Before a printer homes, its controller must know whether each arm is above or below level. This part turns with the arm and shades an optical switch. Datum: shaft axis, angles from the arm's direction, rising as the arm rises, mm.
- The switch hangs straight above the shaft. Its slot is 3 wide and runs from a mouth at 58 to a floor at 69 above the axis. The slot's middle is 0.5 outside the hub face that carries this part.
- Dark from level up to the arm's stop at 40.6° above; clear at every angle down to 100° below.
- The hub face is 34 across, with a 12 mm sleeve standing out of it and three M3 screws at radius 13.5, at 60°, 180° and 300°.
- A spring anchor, 6 across, passes at radius 25 and 110°.
- Speed up to 120° a second. Stray reflections must not reach the switch.
- Make 600 a year.

The slot's middle lies 0.5 mm outside the hub face, so a flat 1 mm sheet runs centrally with 1 mm free on each side and needs no bend. Laser-cut 430 stainless stays flat and stiff at that thickness. Matt black paint stops reflections.

The shading sector runs from 45° to 90°. Its 90° edge stands at the top exactly when the arm is level. It covers 45° where 40.6° is needed, so it still shades at the stop, with 4.4° over. Its band lies between radii 57 and 65: it enters the slot by 7 mm and stays 4 mm off the floor.

One spoke, 8 mm wide at 50°, joins the sector to a 34 mm disc that matches the hub. Both keep clear of the spring anchor at 110°. The centre hole is 12.3 mm for the sleeve, and three 3.4 mm holes let the hub's own screws hold the vane.

CAD program (CadQuery, mm):

```python
"""Level vane. Lies under the screws of one hub. Its edge stands at the top when the arm is level."""

from math import cos, radians, sin
import cadquery as cq

HUB_BOLT_R, HUB_BOLTS = 13.5, (60, 180, 300)
HUB_D = 34
HUB_SLEEVE_D = 12
VANE_R, VANE_ARC, VANE_SPOKE, VANE_W, VANE_T = 61, (45, 90), 50, 8, 1
CLEAR = {2: 2.4, 3: 3.4, 4: 4.5, 5: 5.5}


def xy(angle, out):
    """The point that lies `out` in that direction."""
    a = radians(angle)
    return out * cos(a), out * sin(a)


inner, outer = VANE_R - VANE_W / 2, VANE_R + VANE_W / 2
start, end = VANE_ARC
middle = (start + end) / 2

rim = (
    cq.Workplane("XY")
    .moveTo(*xy(start, inner))
    .lineTo(*xy(start, outer))
    .threePointArc(xy(middle, outer), xy(end, outer))
    .lineTo(*xy(end, inner))
    .threePointArc(xy(middle, inner), xy(start, inner))
    .close()
    .extrude(VANE_T)
)
spoke = (
    cq.Workplane("XY")
    .box(VANE_R, VANE_W, VANE_T, centered=(False, True, False))
    .rotate((0, 0, 0), (0, 0, 1), VANE_SPOKE)
)

vane = (
    cq.Workplane("XY")
    .circle(HUB_D / 2)
    .extrude(VANE_T)
    .union(spoke)
    .union(rim)
    .faces(">Z")
    .workplane(origin=(0, 0, VANE_T))
    .hole(HUB_SLEEVE_D + 2 * 0.15)
    .faces(">Z")
    .workplane(origin=(0, 0, VANE_T))
    .pushPoints([xy(a, HUB_BOLT_R) for a in HUB_BOLTS])
    .hole(CLEAR[3])
)

result = vane
```
